- The bearing between an aluminium piston and its bore in an air cylinder.
- Datum: middle of the piston's groove, on the axis.
- Groove: 59.95 mm in diameter, 4.7 mm wide. A deeper slot, 2.1 mm wide, runs round its middle and gives no support.
- Piston rim: 62.5 mm. The band must go over it, and must touch the bore before the rim does.
- Bore: 63 H8, anodised aluminium, lightly greased.
- Motion: 10 mm strokes at up to 500 mm/s, 5 million of them. Loads are centred, so only small side forces arise; none is rated.
- It may not seize between -20 and 80 °C. Another ring does the sealing.
- 5,000 a year.

Acetal slides well on anodised aluminium and holds its size in moulding. Since the band need not seal, it is split, which lets it spring over the rim. The split also means that only the wall thickness sets the play, not the ring's moulded diameter.

The wall is 1.5 mm. On the 59.95 mm groove that makes 62.95 mm, or 0.05 mm of play in the bore, while the metal rim stays more than 0.2 mm away. The band is 4.6 mm wide and rests on 1.25 mm at each side of the slot.

The gap is 3 mm. From 20 to 80 °C, acetal grows by about 198 mm × 0.00011 × 60 = 1.3 mm round the ring, so the gap stays open. The gate lies opposite the split, so the two flows never meet in a weld line, and on the band's side, so no stub runs on the bore. The stub must be trimmed flush, since the groove is only 0.1 mm wider than the band.

The part in build123d (millimetres):

```python
"""Wear band. A split ring that is sprung over the piston. Its middle lies on z = 0."""

from build123d import *

BORE = 63
BAND_D, BAND_T, BAND_W = BORE - 0.05, 1.5, 4.6  # split, so its wall alone (held to 0.015) sets the play
BAND_GAP, BAND_EDGE, BAND_DRAFT = 3, 0.2, 0.6  # the split stays open at 80 C
BAND_GROOVE_D = BAND_D - 2 * BAND_T

outer, half = BAND_D / 2, BAND_W / 2
with BuildPart() as band:
    Cylinder(outer, BAND_W)
    chamfer(band.edges().filter_by(GeomType.CIRCLE), BAND_EDGE)
    Hole(BAND_GROOVE_D / 2)
    with BuildSketch():
        with Locations((-outer, 0)):
            Rectangle(BAND_W, BAND_GAP)
    extrude(amount=half, both=True, taper=-BAND_DRAFT, mode=Mode.SUBTRACT)

result = band.part
```
